- Two of these hang a 1U power unit of up to 3.5 kg in a 19 inch rack; 8,000 a year. The customer screws them on.
- Datum: the case's end wall (outward), its front (backward), mid-height (mm).
- End wall: four M4 threads, 2.5 long, on a 25.4 square centred 36 back.
- Rack: screws 13.5 out from the end wall, at ±15.875 in height. Rack posts scatter by up to 1.6 between the two sides. The unit may reach 22.25 out in front of the posts.
- Between the posts, bracket and screw heads have 5.9 beside the wall.
- Height: 44.45 at most, with paint.
- Load: a tug on the supply cord near one end puts up to 100 N on one bracket, toward the aisle.

An angle does it: a leg on the end wall and an ear in front of the post. I stamp it from 2 mm DC01 in a progressive die, with one bend, and powder coat it.

With 100 N at the rack screws, 13.5 mm from the wall, the leg is weakest across its front pair of holes, where 34.6 mm of width is left: 100 x 13.5 / 23 = 59 MPa, less than half its yield. Leg, toothed washer and button head stack to 4.7 mm, inside the 5.9 allowed.

All holes are symmetrical about mid-height, so one part turned over serves both ends. The leg is 57 mm long and runs 8 mm past the rear screws. Its holes are 4.5 mm, for M4.

The rack holes are slots, 10 mm across and 7 mm high, which take up the posts' scatter. The ear ends exactly 22.25 mm out, and its front lies flush with the case's.

CAD program (FreeCAD, mm):

```python
"""Rack bracket. One part for both ends; its flange is the ear."""

import math

import FreeCAD as App
import Part
from FreeCAD import Vector

LENGTH, DEPTH, HEIGHT = 438.1, 72, 43.6
END_PITCH = 25.4  # square of four M4 holes in each end
M4_CLEAR = 4.5
RACK_W, RACK_HOLES, RACK_PITCH, RACK_SLOT = 482.6, 465.1, 31.75, (10, 7)
BRACKET_T, BRACKET_R, BRACKET_L, BRACKET_CORNER = 2, 2, 57, 2
EAR, EAR_HOLE = (RACK_W - LENGTH) / 2, (RACK_HOLES - LENGTH) / 2


def bent_angle(width, leg, flange, thickness, radius, corner):
    """The leg lies on z = 0, the flange stands at y = 0."""
    bend = radius + thickness

    def point(y, z):
        return Vector(-width / 2, y, z)

    def bend_arc(r):
        middle = bend - r * math.sqrt(0.5)
        return Part.Arc(
            point(bend, bend - r), point(middle, middle), point(bend - r, bend)
        ).toShape()

    profile = Part.Wire([
        Part.makeLine(point(bend, 0), point(leg, 0)),
        Part.makeLine(point(leg, 0), point(leg, thickness)),
        Part.makeLine(point(leg, thickness), point(bend, thickness)),
        bend_arc(radius),
        Part.makeLine(point(thickness, bend), point(thickness, flange)),
        Part.makeLine(point(thickness, flange), point(0, flange)),
        Part.makeLine(point(0, flange), point(0, bend)),
        bend_arc(bend),
    ])
    solid = Part.Face(profile).extrude(Vector(width, 0, 0))
    # only the corner edges are as long as the sheet is thick
    corners = [e for e in solid.Edges if abs(e.Length - thickness) < 1e-6]
    return solid.makeFillet(corner, corners)


def upright_slot(x, z, length, width, depth):
    """Slot along z, cut from y = 0 towards +y."""
    r = width / 2
    h = (length - width) / 2
    outline = Part.Wire([
        Part.makeLine(Vector(x + r, 0, z - h), Vector(x + r, 0, z + h)),
        Part.Arc(
            Vector(x + r, 0, z + h), Vector(x, 0, z + h + r), Vector(x - r, 0, z + h)
        ).toShape(),
        Part.makeLine(Vector(x - r, 0, z + h), Vector(x - r, 0, z - h)),
        Part.Arc(
            Vector(x - r, 0, z - h), Vector(x, 0, z - h - r), Vector(x + r, 0, z - h)
        ).toShape(),
    ])
    return Part.Face(outline).extrude(Vector(0, depth, 0))


bracket = bent_angle(HEIGHT, BRACKET_L, EAR, BRACKET_T, BRACKET_R, BRACKET_CORNER)

for x in (-END_PITCH / 2, END_PITCH / 2):
    for y in (DEPTH / 2 - END_PITCH / 2, DEPTH / 2 + END_PITCH / 2):
        bracket = bracket.cut(
            Part.makeCylinder(M4_CLEAR / 2, BRACKET_T + 2, Vector(x, y, -1))
        )

for x in (-RACK_PITCH / 2, RACK_PITCH / 2):
    bracket = bracket.cut(upright_slot(x, EAR_HOLE, *RACK_SLOT, BRACKET_T))

result = bracket
Part.show(result)
```
